- 480 a year, for the arm tips of a large drone.
- The motor stands on a square aluminium arm, 55 mm outside with 2 mm walls. This piece sits inside, against the roof, and spreads the motor screws' load.
- Datum: motor axis. A 42 mm spigot comes down through the roof.
- Four M6 screws come from below on a 60 mm circle, at 30°, 150°, 210° and 330° from the arm's length. They pass this piece, the roof and a 1.5 mm guard into the motor.
- The arm ends 36 mm beyond the axis, and its end plug needs the last 1.8 mm.
- Loads: 750 N of lift and 55 N m of torque.

Lift pulls the motor off the arm, so the screw heads would dish a 2 mm roof. A flat 5 mm plate of 6061-T6 takes the heads and presses on the roof over a wide area. Each screw sees 750/4 = 188 N of lift, and 55/(4 × 0.03) = 458 N sideways from torque.

The plate is 50 mm wide, so it slides into the 51 mm bore with 0.5 mm a side. At 68 mm long it ends 34 mm from the axis, just clear of the end plug. The centre hole is 42.4 mm, so the plate never fights the roof for the spigot's position. The 6.6 mm screw holes keep 5.5 mm of metal towards that hole and 4.7 mm towards the ends. All of it is one flat outline, so it's laser-cut and tumbled to take off the burrs.

The part in CadQuery (millimetres):

```python
"""Motor mount. Backs the arm's thin roof under the motor."""

import math

import cadquery as cq

CLEARANCE = {3: 3.4, 4: 4.5, 5: 5.5, 6: 6.6, 8: 9, 10: 11}
SPIGOT_HOLE = 42.2
BASE_PCD, BASE_SCREW_ANGLES = 60, (30, 150, 210, 330)
MOUNT_L, MOUNT_W, MOUNT_T = 68, 50, 5

BASE_SCREWS = [
    (BASE_PCD / 2 * math.cos(math.radians(angle)), BASE_PCD / 2 * math.sin(math.radians(angle)))
    for angle in BASE_SCREW_ANGLES
]

mount = (
    cq.Workplane("XY")
    .rect(MOUNT_L, MOUNT_W)
    .extrude(MOUNT_T)
    .edges("|Z")
    .fillet(3)
)
spigot = cq.Workplane("XY").circle(SPIGOT_HOLE / 2 + 0.1).extrude(MOUNT_T)
screws = cq.Workplane("XY").pushPoints(BASE_SCREWS).circle(CLEARANCE[6] / 2).extrude(MOUNT_T)

result = mount.cut(spigot).cut(screws)
```
